- Piston of a 32 mm hydraulic cylinder on a robot arm. The stroke must be 160 mm.
- The barrel is a shared part, 220 mm long. Cap and head each reach 8 mm into it. Oil comes in through a 14 mm hole in the cap's end face, and through the head's 20 mm bore, round the rod.
- The rod is 18 mm thick and ends in an M10 × 1.25 stud, 15 mm long, behind a shoulder.
- Bought rings: one seal, 32 × 25 × 4 mm, and two split guide rings, 32 × 29 × 4 mm.
- At the relief valve's 230 bar the piston pushes with 18.5 kN and pulls with 12.6 kN. It may run against the head with its full push.
- No oil may leak past along the rod's thread.
- Two are needed a year, and the rod must be tightened without marking the piston's outside.

Between cap and head lie 204 mm. The rings need a body 24 mm long, and 160 mm of stroke leave 20 mm over. I turn those 20 mm as a collar on the rod's side, so the shared barrel gives the right stroke without a loose spacer.

The collar is 26 mm outside and 18.5 mm inside, and slips over the rod. When the piston runs out against the head at full push, the collar bears on the head outside its 20 mm bore and beside the collar's oil groove: 18.5 kN on 193 mm², or 96 MPa, which C45 bears easily.

A piston with plain end faces can stick at both ends of its stroke. There the flat faces cover the oil's way in, and until oil creeps between them 230 bar acts on the openings only: such a piston pulls off the head with 1.4 kN instead of 12.6 kN, and pushes off the cap with 3.5 kN instead of 18.5 kN. So the collar's end and the face toward the cap each have a groove right across, 4 mm wide and 1 mm deep, which lets the oil out to the barrel's wall. With the oil all round what still touches, the piston starts off the head with 8.2 kN and off the cap with 6.6 kN, and has its full force once the faces part.

The body is 31.7 mm across, so the guide rings touch the barrel and the steel does not. The seal sits in the middle with a guide ring to each side. The M10 thread is blind: 17 mm deep, with a core hole that stops 3.25 mm short of the far face and 2.25 mm short of the groove in it, so oil has no path. The hole's floor must be milled flat, as drawn: the point of an 8.8 mm drill would go 2.6 mm deeper and leave 0.6 mm, which the groove in that face would cut through. Two 4 mm holes in that face take a pin spanner.

The model, in CadQuery:

```python
"""Wrist piston."""

import cadquery as cq

LEAD_IN = 0.5
bore, rod, piston = 32, 18, 24
thread, stud = 10, 15
collar = 20  # the stop on the piston
SPANNER_HOLE = (4, 6)
ROD_PITCH = 1.25
PISTON_SEAL, GUIDE_RING = (3.5, 4), (1.5, 4)  # deep, wide
OIL_GROOVE = (1, 4)  # deep, wide; across each end face, so that oil gets behind it at the end of the stroke

end = piston + collar
radius = (bore - 0.3) / 2

# A turned body along z, with its grooves
piece = (
    cq.Workplane("XZ")
    .polyline([
        (0, 0),
        (radius - LEAD_IN, 0),
        (radius, LEAD_IN),
        (radius, piston - LEAD_IN),
        (radius - LEAD_IN, piston),
        (rod / 2 + 4, piston),
        (rod / 2 + 4, end),
        (0, end),
    ])
    .close()
    .revolve(360, (0, 0, 0), (0, 1, 0))
)

rings = [(*GUIDE_RING, 5), (*PISTON_SEAL, piston / 2), (*GUIDE_RING, piston - 5)]
for deep, wide, z in rings:
    piece = piece.cut(
        cq.Workplane("XY", origin=(0, 0, z - wide / 2))
        .circle(radius + 1)
        .circle(bore / 2 - deep)
        .extrude(wide)
    )

# The collar's bore
seat = cq.Workplane("XY", origin=(0, 0, piston))
piece = piece.cut(seat.circle((rod + 0.5) / 2).extrude(collar))

# A blind thread, with the core hole three pitches deeper.
core = round(thread - ROD_PITCH + 0.001, 1)
depth = stud + 2
piece = piece.cut(seat.circle(thread / 2).extrude(-depth))
piece = piece.cut(seat.circle(core / 2).extrude(-(depth + 3 * ROD_PITCH)))

spanner_d, spanner_depth = SPANNER_HOLE
piece = piece.cut(
    cq.Workplane("XY")
    .rarray(bore - 12, 1, 2, 1)
    .circle(spanner_d / 2)
    .extrude(spanner_depth)
)

deep, wide = OIL_GROOVE
for z in (0, end):
    piece = piece.cut(cq.Workplane("XY", origin=(0, 0, z)).box(wide, bore, 2 * deep))

result = piece
```
